The flange passes a robot joint's torque, 107 N m at peak, from its gear to the next casting. Two go in each arm, so 1,600 a year. Distances are forward from the front face of the gear's output ring.

- The ring is 70 mm across and must be centred. M3 × 20 screws pass through it into twelve threads on a 62 mm circle, which start 8.5 mm behind its face and take 6 mm of screw.
- The casting has an 84 mm socket, with its floor at 14.5. Twelve radial M4 screws enter at 7.5 and reach 6.6 mm into the flange. A keyway at the same height takes a 3 mm dowel, 2 mm proud, midway between two screws.
- A hollow shaft, 19 mm across, is carried on the axis and runs back through the motor.
- A 22 × 30 × 4 shaft seal sits round the motor's nose, which ends 4 mm ahead of the ring's face.

The joint will be taken apart for service.

Two rings of twelve screws meet in this piece. The radial M4 carry 107 / 0.042 / 12 = 212 N each and the axial M3 carry 288 N. The M4 threads are cut in the flange and will be undone in service, so I use 7075-T6. It is turned from bar and drilled in a jig.

The outside is 83.96 mm, a sliding fit in the socket. A rim 2 mm high centres the gear's ring.

The M3 heads sit in 6.5 mm counterbores with 5.5 mm of metal under them. The M4 holes lie halfway between, 15° away, so the two sets never meet. The dowel's hole is in line with a counterbore, so it stops at 4.3 mm and leaves 3.4 mm of wall.

The seal's seat is 30 mm across and 4.5 deep. The 19 mm bore ahead of it gives the hollow shaft 10 mm to be bonded in.

The part in CadQuery (millimetres):

```python
"""Large output flange. z points backward, toward the motor, with the front face of the gear's ring at z = 1; x runs through the dowel."""

import math
import cadquery as cq

SLIP = 0.04
PITCH = {2.5: 0.45, 3: 0.5, 4: 0.7, 6: 1}
CLEARANCE = {2.5: 2.9, 3: 3.4, 4: 4.5, 6: 6.6}
COUNTERBORE = {3: 6.5, 6: 10.5}
LEAD_IN = 0.5
SEAM_GAP = 1.5
SOCKET_WALL = 7
SEAM_THREAD = 8
PIN_D = 3
PIN_HOLE = 4.3
SPLINE_Z, PILOT = 1, 2
SEAL_SECTION, SEAL_W = 4, 4
FLANGE_SCREW = 20
GRIP = 6

seam = 98  # diameter at the turning seam
band = 10
seam_screws = (4, 12)  # thread, count
spline_d, spline_w, spline_pcd, spline_n = 70, 8.5, 62, 12  # rigid ring: diameter, width, bolt circle, screws
shaft = 25
tube = 19

socket_d, socket_l = seam - 2 * SOCKET_WALL, band + 2
nose_d = shaft - 3
flange_z = -SEAM_GAP - socket_l
seam_z = -SEAM_GAP - band / 2
main_z = SPLINE_Z + spline_w
flange_seat_z = main_z + GRIP - FLANGE_SCREW


def tan(angle):
    return math.tan(math.radians(angle))


def spaced(count, phase=0):
    return [(k + phase) * 360 / count for k in range(count)]


def broken(points):
    """A turned outline (r, z); a third number breaks that corner by so much."""
    out = []
    for before, here, after in zip([points[-1], *points], points, [*points[1:], points[0]]):
        if len(here) == 2:
            out.append(here)
            continue
        for other in (before, after):
            share = here[2] / math.dist(here[:2], other[:2])
            out.append((here[0] + (other[0] - here[0]) * share, here[1] + (other[1] - here[1]) * share))
    return out


def turned(points):
    return cq.Workplane("XZ").polyline(broken(points)).close().revolve(360, (0, 0, 0), (0, 1, 0))


def tapped_hole(d, depth):
    """A blind thread under z = 0, with the tap drill's run-out and point."""
    r, end = (d - PITCH[d]) / 2, depth + 3 * PITCH[d]
    return turned([(0, 0.5), (d / 2, 0.5), (d / 2, -depth), (r, -depth), (r, -end), (0, -end - r * tan(31))])


rim, seal, floor = (socket_d - SLIP) / 2, nose_d / 2 + SEAL_SECTION, SPLINE_Z - SEAL_W - 0.5
part = turned([
    (tube / 2, flange_z, LEAD_IN), (rim, flange_z, LEAD_IN), (rim, SPLINE_Z + PILOT, LEAD_IN), (spline_d / 2, SPLINE_Z + PILOT, LEAD_IN),
    (spline_d / 2, SPLINE_Z), (seal, SPLINE_Z, LEAD_IN), (seal, floor), (tube / 2, floor, 0.3),
])

part = (
    part.faces("<Z").workplane(origin=(0, 0, 0))
    .polarArray(spline_pcd / 2, 0, 360, spline_n)
    .cboreHole(CLEARANCE[3], COUNTERBORE[3], flange_seat_z - flange_z)
)

seam_hole = (
    tapped_hole(seam_screws[0], SEAM_THREAD)
    .rotate((0, 0, 0), (0, 1, 0), 90)
    .translate((socket_d / 2, 0, seam_z))
)
for a in spaced(seam_screws[1], 0.5):
    part = part.cut(seam_hole.rotate((0, 0, 0), (0, 0, 1), a))

pin_hole = cq.Workplane("YZ", origin=(socket_d / 2, 0, seam_z)).circle(PIN_D / 2).extrude(-PIN_HOLE)
result = part.cut(pin_hole)
```
